Five sliding shelves hang on rails inside a vacuum chamber, and its left wall must carry their rails while it keeps out the air: 10 Pa inside, with argon or oxygen plasma, and open air outside. The wall stands between floor and ceiling plates 380 mm apart, in steps 3 mm deep and 20 mm wide in both. Its front end enters a recess in the door flange, and the back plate meets its rear end 356 mm behind the recess's floor. Each rail is held by three vented M5 screws that reach 10 mm into the wall, 25, 135 and 245 mm behind the recess's floor; the lowest row is 47 mm above the chamber's floor, the others follow every 70 mm. A loaded shelf, drawn out, presses on a rail's end with about 80 N. The chamber must be light, and 60 are built a year.

Air load decides the thickness, as the rails ask for little. The free area is 380 x 350 mm, so 0.1 MPa pushes with 13 kN. A 20 mm plate, which fills the steps, sees about 10 MPa in its middle and up to three times that beside a screw hole. Welded 6061 aluminium carries this, weighs only 7.4 kg here, and can face oxygen plasma bare.

The wall is milled on both faces and cut to 356 x 386 mm. The extra 6 mm of height enters the steps in floor and ceiling, whose shoulders then take the air's push at those edges instead of the welds. Its inner front edge has a 2.5 mm bevel, to make room for a seam welded from inside.

Fifteen M5 threads, 12 mm deep, take the rail screws with 2 mm to spare. The drilled holes stop at 14.4 mm, so 5.6 mm of metal remains and none can leak.

The part in CadQuery (millimetres):

```python
"""Chamber left wall.

The origin is the middle of the inner face; x points to the door flange, y up and z out of the chamber.
The floor of the flange's recess lies at x = 178, the chamber's floor at y = -190.
"""

import cadquery as cq

PITCH = {5: 0.8}
CORE = {5: 4.2}
AXIS_Z = 972  # the chamber's centre, over the ground
ROOM_H, ROOM_D = 380, 380
WALL = 20
REBATE = 3
WELD_BEVEL = 2.5
FLANGE_T = 30
SEAL_Y = -22  # the flange's face
BACK_Y = SEAL_Y + ROOM_D
BOX_L = ROOM_D - FLANGE_T + 2 * REBATE
BOX_Y = BACK_Y + REBATE - BOX_L / 2
SHELF_PITCH = 70
SHELF_ZS = [AXIS_Z + 8 + SHELF_PITCH * k for k in range(-2, 3)]  # the shelves' top faces, over the ground
RAIL_Y = 140
RAIL_T = 10  # rail under the screw heads
RAIL_HOLES = [(y, -11) for y in (-110, 0, 110)]
RAIL_SCREWS = [(BOX_Y - RAIL_Y + y, z + dz - AXIS_Z) for z in SHELF_ZS for y, dz in RAIL_HOLES]


def tap(plate, d, points, deep, run_on=3):
    """Blind threads from the inner face, z = 0; the core hole runs on by so many pitches."""
    holes = cq.Workplane("XY").pushPoints(points)
    thread = holes.circle(d / 2).extrude(deep)
    core = holes.circle(CORE[d] / 2).extrude(deep + run_on * PITCH[d])
    return plate.cut(thread).cut(core)


plate = (
    cq.Workplane("XY")
    .box(BOX_L, ROOM_H + 2 * REBATE, WALL, centered=(True, True, False))
    .edges(">X and <Z")
    .chamfer(WELD_BEVEL)
)

result = tap(plate, 5, RAIL_SCREWS, 22 - RAIL_T)
```
